The lower right side of an indoor robot needs a cover that hides wheels and floor plate. Datum: the floor, on the robot's centre plane, at the rear panel's outer face; distances run forward.

- Rear panel: flat, ends 193 from the centre plane, top edge 169.5 high.
- Front cover: begins 641 ahead at 96.5 high and 623 ahead at 145.5 high, in a straight slanting edge. It has those two heights.
- Side face: 234.5 from the centre plane; rear corner radius 40.
- Floor plate: underside 128 high; the cover can be fixed there.
- Castors: wheels 100 across, axle 35 from the swivel; swivels 159 out, 88 and 594 ahead. They turn right round.
- Side lights: from 158 high, beginning 68 ahead.
- Knocks from shoes, wet mopping.
- 200 a year, without a press tool.

With no press tool allowed, the skirt is one strip of 1 mm DC01, laser-cut flat and rolled round a single 40 mm corner. The bend runs to within 1.2 mm of the rear end, and rolls leave an end flat, so the blank is 50 mm longer there and is trimmed after rolling. The model shows it trimmed. Brackets are spot-welded inside it before coating, so no screw shows.

The lower edge is 96.5 mm above the floor. A castor turned sideways pokes out under the skirt, and its wheel is 81 mm high where it passes the sheet, which leaves about 16 mm. At this height the skirt hides the floor plate but not the wheels: of a castor's 100 mm it covers only the top 3.5 mm. The need to hide the wheels is not met, and with the castors where the brief has them no sheet in this side face can meet it: turned, they reach 244 mm out, 10.5 mm past the sheet's inside.

Only between the castors could the edge come lower, to hide the drive wheel. But a shoe that knocks there with 100 N, 50 mm above the floor, would load the brackets with 7.8 N m. The skirt has three, each 24 mm wide and 1.5 mm thick, and even together they bear at most 7.5 N m before they stay bent.

The lead engineer has to choose. The wheels can stay in view; or stiffer brackets can carry a lower edge between the castors, which hides the drive wheel alone; or the swivels also move in by 15 mm, so that turned castors clear a lower skirt by 4.5 mm. That last choice changes the brief and makes the castors' stance 30 mm narrower, which has to be checked against tipping first.

The upper edge has two heights to meet: 169.5 mm at the rear panel and 145.5 mm at the front cover. It falls in an S with 45 mm radii round the rear corner and is level before the side lights begin, 12 mm below them.

The front edge is cut to the front cover's slant. Gaps of 0.3 mm at both ends keep the coats from touching.

CAD program (CadQuery, mm):

```python
"""Right skirt: x runs right from the centre plane, z up from the floor, and y forward, with the rear panel's outer face at y = -351.5."""

import math
import cadquery as cq

FAR = 1000
SEAM = 0.3
SKIN_T = 1
TRIM_T = 0.5
HALF_W = 470 / 2 - TRIM_T
TAIL_Y = -704 / 2 + TRIM_T
CORNER_R = 40
CORNER_X, CORNER_Y = HALF_W - CORNER_R, TAIL_Y + CORNER_R
BOW_R, BOW_FLAT = 1600, 3
SKIRT_Z, SKIRT_TOP, SKIRT_REAR_TOP = 96.5, 145.5, 169.5
SKIRT_NOSE = (330, SKIRT_TOP, -20)  # y of the bow's apex at this height, and its lean
SWEEP_FROM, SWEEP_TO, SWEEP_R = -15, 25, 45  # the rim's S round each rear corner
PANEL_HALF = 193
BOW_HALF = math.asin(CORNER_X / math.hypot(BOW_R - CORNER_R, BOW_FLAT)) - math.atan2(BOW_FLAT, BOW_R - CORNER_R)
NOSE_DEPTH = BOW_R - (BOW_R - CORNER_R) * math.cos(BOW_HALF) + BOW_FLAT * math.sin(BOW_HALF)  # from the apex to where the corners end


def leaning(front):
    """The plane square to a leaning front, through its apex."""
    y, z, lean = front
    return cq.Plane((0, y, z), (1, 0, 0), (0, math.sin(math.radians(lean)), math.cos(math.radians(lean))))


def tail_wall(t):
    """The right rear corner and side of the body, from the rear panel's seam forward."""
    return (
        cq.Workplane("XY", origin=(0, 0, SKIRT_Z))
        .moveTo(PANEL_HALF + SEAM, TAIL_Y)
        .lineTo(CORNER_X, TAIL_Y)
        .tangentArcPoint((HALF_W, CORNER_Y), relative=False)
        .lineTo(HALF_W, SKIRT_NOSE[0])
        .lineTo(HALF_W - t, SKIRT_NOSE[0])
        .lineTo(HALF_W - t, CORNER_Y)
        .tangentArcPoint((CORNER_X, TAIL_Y + t), relative=False)
        .lineTo(PANEL_HALF + SEAM, TAIL_Y + t)
        .close()
        .extrude(2 * (SKIRT_REAR_TOP - SKIRT_Z))
    )


def under_sweep():
    """All that lies under the skirt's rim on the right side."""
    high, low = SKIRT_REAR_TOP, SKIRT_TOP
    slope = math.atan2(high - low, SWEEP_TO - SWEEP_FROM)
    setback = SWEEP_R * math.tan(slope / 2)  # from each corner of the rim to its arc's ends
    dx, dz = setback * math.cos(slope), setback * math.sin(slope)
    return (
        cq.Workplane(cq.Plane((CORNER_X, CORNER_Y, 0), (1, 1, 0), (1, -1, 0)))
        .moveTo(-FAR, high)
        .lineTo(SWEEP_FROM - setback, high)
        .tangentArcPoint((SWEEP_FROM + dx, high - dz), relative=False)
        .lineTo(SWEEP_TO - dx, low + dz)
        .tangentArcPoint((SWEEP_TO + setback, low), relative=False)
        .lineTo(FAR, low)
        .lineTo(FAR, 0)
        .lineTo(-FAR, 0)
        .close()
        .extrude(FAR, both=True)
    )


def ahead_of_seam(gap):
    """All that lies ahead of the slanted seam between side and front skirts."""
    return (
        cq.Workplane(leaning(SKIRT_NOSE))
        .center(0, -NOSE_DEPTH - BOW_FLAT - gap)
        .box(2 * FAR, FAR, 2 * FAR, centered=(True, False, True))
    )


def make_right_skirt():
    return tail_wall(SKIN_T).intersect(under_sweep()).cut(ahead_of_seam(SEAM))


result = make_right_skirt()
```
